- Lower cover plate of a flat, hollow bell crank in a robot's clamp. A nylon core 21.5 mm high, which follows the plate's edge, is bonded to it.
- Datum: the crank's pivot at (0, 0), where a tube of 17.85 mm is bonded in.
- Gas strut's stud sleeve, 9.95 mm, at (33, 214); the plate's share there is 400 N.
- Actuator's cup, with a 22.8 mm spigot, at (220, -68). The actuator pushes along 22.5° with 1500 N, but well above the crank. The cup therefore tips, and presses this plate the other way, along 202.5°, with 1600 N. As the crank turns over the actuator's stroke, that direction swings in the plate from 199° to 219°.
- Low mass is wanted; outdoors in rain.
- 50 a year.

All loads lie in the plate's own plane, so a flat sheet does it: 1.5 mm of 6061-T6, cut by laser and painted.

The cup's spigot presses on the hole with 1600 / (22.8 × 1.5) = 47 MPa, which leaves ample margin. As that force always points back, between 199° and 219°, only one end of the hole has to fit: a half circle, which reaches 90° to either side of 202.5°. I cut a slot 23 mm wide whose loaded end is centred on the cup, and leave 2 mm free at the other end.

The outline is an L with one arm to the actuator and one to the strut. Each arm has a three-cornered window, because the metal near the edges carries the bending. The actuator's arm keeps two legs about 24 mm wide. Where they meet near the cup, the window's corner is rounded to 4 mm against cracks.

The part in CadQuery (millimetres):

```python
"""Lower skin."""

import math
import cadquery as cq

CRANK_PUSH = (220, -68)
CRANK_PULL = (33, 214)
CRANK_SKINS = (1.5, 2)
CUP_SPIGOT = 23
TUBE_SEAT = 18
STUD_SEAT = 10
ACTUATOR_ANGLE = 22.5


def corners(points):
    """For each corner (x, y, radius) of an outline: where its arc starts, its middle and its end."""
    out = []
    for before, here, after in zip(points[-1:] + points[:-1], points, points[1:] + points[:1]):
        p, r = cq.Vector(*here[:2]), here[2]
        a, b = (cq.Vector(*before[:2]) - p).normalized(), (cq.Vector(*after[:2]) - p).normalized()
        half = math.acos(max(-1, min(1, a.dot(b)))) / 2
        out.append((p + a * (r / math.tan(half)), p + (a + b).normalized() * (r / math.sin(half) - r), p + b * (r / math.tan(half))))
    return out


def slab(points, thick):
    """Extrudes an outline through points (x, y, radius), with rounded corners."""
    arcs = corners(points)
    last = arcs[-1][2]
    outline = cq.Workplane("XY").moveTo(last.x, last.y)
    for start, middle, end in arcs:
        outline = outline.lineTo(start.x, start.y).threePointArc((middle.x, middle.y), (end.x, end.y))
    return outline.close().extrude(thick)


CRANK_OUTLINE = [(-20, -19, 16), (214, -93, 12), (257, -75, 13), (97, 43, 14), (59, 228, 14), (14, 236, 14)]
WINDOW_TIP_R = 4  # the actuator's force passes round this end of the push arm's window, which is rounded against cracks
CRANK_WINDOWS = [[(38, -14, 2), (192, -57, WINDOW_TIP_R), (83, 25, 3)], [(25, 10, 2), (67, 39, 3), (38, 174, 1.5)]]


def crank_skin(thick):
    """The crank is a box with windows: two skins bonded to a rim, as the actuator pushes above its plane."""
    skin = slab(CRANK_OUTLINE, thick)
    for window in CRANK_WINDOWS:
        skin = skin.cut(slab(window, thick))
    skin = skin.cut(cq.Workplane("XY").circle(TUBE_SEAT / 2).extrude(thick))
    return skin.cut(cq.Workplane("XY").center(*CRANK_PULL).circle((STUD_SEAT + 0.2) / 2).extrude(thick))


# the cup bears on this slot's inner end
slot = (
    cq.Workplane("XY")
    .center(1, 0)
    .slot2D(2 + CUP_SPIGOT, CUP_SPIGOT)
    .extrude(CRANK_SKINS[0])
    .rotate((0, 0, 0), (0, 0, 1), ACTUATOR_ANGLE)
    .translate((*CRANK_PUSH, 0))
)

result = crank_skin(CRANK_SKINS[0]).cut(slot)
```
